A floating joint screws into the end of a non-rotating cylinder rod. This part sits between them and gives the fitter something to hold, so that tightening doesn't twist the cylinder's guide. The rod is 16 mm thick, with flats 13 mm apart over its last 4 mm and an M10 thread in its end. The joint has an M10 stud and a hexagon 27 mm across. With the rod in, only 5 mm of it shows in front of a plate on which four M8 cap heads, 13 mm across and 8 mm high, stand on a 46.5 mm square; the part must go between them. It passes on 1,180 N of push and 250 N of pull. Yearly need: 12.

The rod barely shows, so a spanner has no room on its flats. I bring the grip forward with a four-lobed flange, 64 mm across and 12 mm thick, keyed to the rod.

The lobes are 26 mm wide at their ends and lie between the four screw heads, clear of them by 2.6 mm. A round flange of that size would strike them. A socket 13.1 mm wide and 3 mm deep fits over the flats, so the lobes can't turn onto the heads in service.

The stud passes through an 11 mm hole and clamps the flange against the rod's end. The push presses on about 87 mm² of socket floor, which is 14 MPa and no trouble for 6061. The stud's own clamping presses much harder. At the 50 N·m usual for a steel M10 it pulls with about 25 kN, which is 287 MPa and would crush the floor, as 6061-T6 yields from 240 MPa. So the joint is tightened to 20 N·m only: that gives about 10 kN and 115 MPa, or 129 MPa with the push.

Milling makes the outline and the socket at this volume without any tooling. The hollows between lobes have a 6 mm radius, so an ordinary cutter runs round them.

The part in CadQuery (millimetres):

```python
"""Rod flange."""

import cadquery as cq

CLEAR = {3: 3.4, 4: 4.5, 5: 5.5, 6: 6.6, 8: 9, 10: 11, 14: 14.5, 25: 25.5, 32: 32.5}
ROD_FLANGE_T = 12
ROD_FLANGE_W = 64
ROD_FLANGE_LOBE = 26
ROD_STUD = 10
ROD_KEYED = 3
ROD_SOCKET = (24, 13.1)


def fourfold(quarter):
    """The corners of a shape that is symmetric both ways, from those of its first quarter."""
    upper = [*quarter, *[(-x, y) for x, y in quarter[::-1]]]
    return [*upper, *[(x, -y) for x, y in upper[::-1]]]


ROD_FLANGE_OUTLINE = fourfold([(ROD_FLANGE_W / 2, ROD_FLANGE_LOBE / 2), (15, 15), (ROD_FLANGE_LOBE / 2, ROD_FLANGE_W / 2)])

socket = (
    cq.Workplane("XY")
    .rect(*ROD_SOCKET)
    .extrude(ROD_KEYED)
    .edges("|Z")
    .fillet(4.5)
)

flange = (
    cq.Workplane("XY")
    .polyline(ROD_FLANGE_OUTLINE)
    .close()
    .extrude(ROD_FLANGE_T)
    .edges("|Z and (>X or <X or >Y or <Y)")
    .fillet(2)
    .edges("|Z")
    .edges(cq.selectors.BoxSelector((-16, -16, 0), (16, 16, ROD_FLANGE_T)))
    .fillet(6)
    .cut(socket)
    .faces(">Z")
    .workplane(origin=(0, 0, 0))
    .hole(CLEAR[ROD_STUD])
)

result = flange
```
